A press brake punch holder has a hand lever. Raised, this stop halts the opening lever while the punch is still hooked; folded, it lets the lever pass for loading from below. Distances are in mm from the centre of its Ø4 axle.
- Surroundings: plate face 6.75 in front, flat block 6.25 behind.
- Slot in the plate: 4.7 wide, running 8.2 to one side and 26 to the other, corners R2.05. A 0.5 thick wave washer shares its width and must hold the stop in either position.
- Lever grip: 7 thick, its middle passing 18.75 in front. It pushes the raised stop sideways against the slot wall with up to 590 N.
- Folded, nothing may stand above the plate. A recess Ø18, 4 deep, centred 23 along the slot, admits a finger.
- Oil, scale and shaking.
- 1,500 a year.

A flat piece does everything here, so it is laser cut from annealed 4 mm 42CrMo4 sheet. With the washer it fills 4.5 of the slot's 4.7 mm, and the wave supplies the friction that holds it.

Raised, it reaches about 16 mm in front of the plate and covers the full thickness of the grip. The push acts 12 mm in front of the slot's mouth, where the stop is 12 mm wide: 590 x 12 / (12 x 4² / 6) = 221 MPa in bending. Mild steel, yielding at about 235 MPa, would leave hardly any margin.

The heel is a 6 mm radius round the 4.3 mm eye, so it turns 0.25 mm clear of the block. One long edge is straight and lies 6 mm from the axle. Raised, it leans on the rounded end of the slot; folded, it is 0.75 mm under the plate's face. The opposite edge then rests on the block.

The tip is rounded to 2 mm and ends 23 mm from the axle. That leaves 3 mm of slot beyond it for a fingernail.

CAD program (OpenSCAD, mm):

```openscad
// Flip stop. Raised, it halts the lever while the punch is still hooked; folded, the lever passes.

$fn = 96;

FLIP_T = 4;
FLIP_R = 6;
FLIP_L = 27;
FLIP_BELLY = 11;
FLIP_TIP_R = 2;
FLIP_EYE = 4.3;

module stop() {
    linear_extrude(FLIP_T)
        difference() {
            hull() {
                circle(FLIP_R);
                offset(r = FLIP_TIP_R) offset(delta = -FLIP_TIP_R)
                    polygon([
                        [0, -FLIP_R],
                        [FLIP_BELLY, -FLIP_R],
                        [FLIP_L, FLIP_R],
                        [0, FLIP_R]
                    ]);
            }
            circle(d = FLIP_EYE);
        }
}

stop();
```
